- The fixed half of a robot thumb's base hinge; ties the thumb to its bracket.
- Datum: hinge axis x, centred on the thumb; y toward its back, z toward its tip.
- A reducer barrel is pressed in from +x: 11.925 mm across, flats 11.025 mm apart facing ±z. Its last 0.7 mm at +x is a round collar.
- The thumb's slot leaves 7.1 mm along x, from -3.3 to 3.8. Its floor is 7.5 mm from the axis and swings from +z to -y. The cheeks beside the slot reach 8 mm from the axis.
- Bracket: face at y = 9.25, counterbore 11.6 mm wide to y = 9.5, bore 10.03 mm to y = 16.4, then a slot 7.3 mm along z by 3.82 mm, open at the back at y = 17.65. There an M2 x 5 cap screw pulls on a washer, 7 mm across and 0.8 mm thick, that bridges the slot.
- Loads: 1.0 N m about the hinge, 0.36 N m twisting about y.
- 200 needed yearly, for dry rooms.

Thin walls round a press fit call for a strong alloy, so I use 7075. The stem is turned, and the eye is milled in the same piece.

The eye is 6.5 mm wide and 7.2 mm in radius, 0.3 mm clear of the slot's floor. Its bore of 11.9 mm leaves 1.25 mm of wall, and two flats 11 mm apart key the barrel. A counterbore 0.7 mm deep stops the collar, and a lead-in starts the press straight.

A neck 8.4 mm high joins the eye to the stem. At 1.0 N m it is bent with 1000 / (6.5 x 8.4² / 6) = 13 MPa. A collar of 11.2 mm lands at y = 9.5 and sets the depth. The 10 mm stem has room for retaining compound in its bore. A tenon, 7.2 x 3.8 mm and 1 mm high, fits the slot with 0.02 mm across its flanks and takes the twist. An M2 thread in its end lets a screw from behind draw the stem home.

CAD program (OpenSCAD, mm):

```openscad
// Thumb ring.

$fn = 96;
eps = 0.01;

RING_W = 6.5;
RING_R = 7.2;
REDUCER_D = 12;
REDUCER_FLATS = 11;
BARREL_D = REDUCER_D - 0.1;
// the flats end at a collar, which stops on the floor of the eye's counterbore
BARREL_COLLAR = 0.7;
EYE_LEAD = 0.3;
ROOT_FRONT = 9.5;
ROOT_BEARING = [10, 15, 3];
ROOT_FLOOR = 16.3;
NECK_H = 8.4;
COLLAR_Y = 8.4;
COLLAR_D = 11.2;
STEM_END = ROOT_FLOOR;
TENON_L = 7.2;
TENON_W = 3.8;
TENON_H = 1;
PITCH = 0.4;
STEM_THREAD = 4.8;
SMALL_R = 1.05;
LARGE_R = 3.1;
POINT = 0.5 / tan(70);  // length of a 140 degree drill point, in diameters

function core_depth(depth) = depth + 1.7 * PITCH;

// Turns the Z axis to +Y, at a distance y from the origin.
module at_y(y = 0) {
    translate([0, y, 0]) rotate([-90, 0, 0]) children();
}

// A threaded hole with its drilled core, down from a mouth at z = 0.
module tapped(d, depth) {
    core = d - PITCH;
    rotate_extrude()
        polygon([
            [0, eps], [d / 2, eps], [d / 2, -depth],
            [core / 2, -depth], [core / 2, -core_depth(depth)],
            [0, -core_depth(depth) - POINT * core]
        ]);
}

// The reducer's output barrel: round, with two driving flats.
module barrel_section() {
    offset(r = LARGE_R) offset(delta = -LARGE_R)
        intersection() {
            circle(d = BARREL_D);
            square([REDUCER_D + 1, REDUCER_FLATS], center = true);
        }
}

// The eye's counterbore and its lead-in.
module eye_mouth() {
    r = REDUCER_D / 2;
    translate([RING_W / 2, 0, 0]) rotate([0, 90, 0])
        rotate_extrude()
            polygon([
                [0, -BARREL_COLLAR], [r, -BARREL_COLLAR], [r, -EYE_LEAD],
                [r + EYE_LEAD + eps, eps], [0, eps]
            ]);
}

module eye_section() {
    difference() {
        offset(r = -SMALL_R) offset(delta = SMALL_R) {
            circle(RING_R);
            translate([0, -NECK_H / 2]) square([COLLAR_Y + eps, NECK_H]);
        }
        barrel_section();
    }
}

module ring_with_stem() {
    journal = ROOT_BEARING[0] / 2;
    difference() {
        rotate([90, 0, 90])
            linear_extrude(height = RING_W, center = true) eye_section();
        eye_mouth();
    }
    at_y()
        rotate_extrude()
            polygon([
                [0, COLLAR_Y], [COLLAR_D / 2, COLLAR_Y], [COLLAR_D / 2, ROOT_FRONT],
                [journal, ROOT_FRONT], [journal, STEM_END - 0.3],
                [journal - 0.3, STEM_END], [0, STEM_END]
            ]);
}

module tenon() {
    at_y(STEM_END - eps)
        linear_extrude(height = TENON_H + eps)
            hull()
                for (side = [-1, 1])
                    translate([0, side * (TENON_L - TENON_W) / 2]) circle(d = TENON_W);
}

difference() {
    union() {
        ring_with_stem();
        tenon();
    }
    at_y(STEM_END + TENON_H) tapped(2, STEM_THREAD);
}
```
